Two of these, one at each side, hold a camera arm to a robot's mast. Four are needed a year.

Mast and arm are both 25.4 mm wide beams, with a T-slot along the middle of each side for M5 T-nuts. Take a point on the mast's axis, 866 mm above the floor, as datum. The arm's axis passes 66.4 mm forward and 2.6 mm above it, and also 41.4 mm forward and 7.7 mm below it; M5 screws enter the arm at these two points. The arm slopes at 22.5° and stops just short of the mast. Along the mast you may put screws where you like, down to 100 mm below the datum.

The camera rig weighs about 0.9 kg. Tilted right down, its centre of mass lies about 175 mm forward of the mast's axis, and it may see 3 g bumps. Its cables run down behind the mast and need a tying point near the datum's height.

Both beams are equally wide, so a flat plate reaches from one to the other without a fold. I have it laser-cut from 2 mm 5052-H32, and the same plate serves both sides.

Two 5.5 mm holes match the arm's screws. Two more sit on the mast's axis, at the datum and 55 mm below it. In a 3 g bump the rig gives 0.9 x 3 x 9.81 x 0.175 = 4.6 N m. Over 55 mm that is 84 N, shared by two plates, so 2 mm is ample.

The outline follows the load: narrow along the arm, deep along the mast, with a sloping edge between and 3 mm corners. An ear at the back carries a 5.5 mm eye 20 mm behind the mast's axis. That is clear of the mast's rear face, so a tie wire passes straight through. Two more eyes and a 6 mm slot lie in the web.

The part in CadQuery (millimetres):

```python
"""Arm plate."""

from math import atan2, cos, degrees, hypot, radians, sin
import cadquery as cq

CLEAR = {3: 3.4, 4: 4.5, 5: 5.5, 6: 6.6}  # clearance holes
BEAM = 25.4
HALF = BEAM / 2
CAGE_L = 266
TAIL = 126
MAST_Y = CAGE_L + TAIL + HALF
ARM_RISE = 22.5
ARM_SCREWS = (48, 75)
STEREO_PIVOT = (0, 294, 887)
PLATE_T, PLATE_R = 2, 3
ARM_PLATE_Z, ARM_PLATE_PITCH = 866, 55
ARM_PLATE = [(-71, 18), (-37, 2), (7, 12), (28, 2), (30, -11), (10, -66), (0, -70), (-17, -62), (-45, -23), (-81, -5)]
ARM_PLATE_EYES, ARM_PLATE_SLOT = [(20, -6), (-15, -3), (-15, -19)], [(-24, -33), (-14, -49)]
ARM_PLATE_SCREWS = [(0, 0), (0, -ARM_PLATE_PITCH)] + [
    (STEREO_PIVOT[1] + t * cos(radians(ARM_RISE)) - MAST_Y, STEREO_PIVOT[2] - t * sin(radians(ARM_RISE)) - ARM_PLATE_Z) for t in ARM_SCREWS
]

(x0, y0), (x1, y1) = ARM_PLATE_SLOT

result = (
    cq.Workplane("XY")
    .polyline(ARM_PLATE)
    .close()
    .extrude(PLATE_T)
    .edges("|Z")
    .fillet(PLATE_R)
    .faces(">Z")
    .workplane(origin=(0, 0, 0))
    .pushPoints(ARM_PLATE_SCREWS + ARM_PLATE_EYES)
    .hole(CLEAR[5])
    .pushPoints([((x0 + x1) / 2, (y0 + y1) / 2)])
    .slot2D(hypot(x1 - x0, y1 - y0) + 6, 6, degrees(atan2(y1 - y0, x1 - x0)))
    .cutThruAll()
)
```
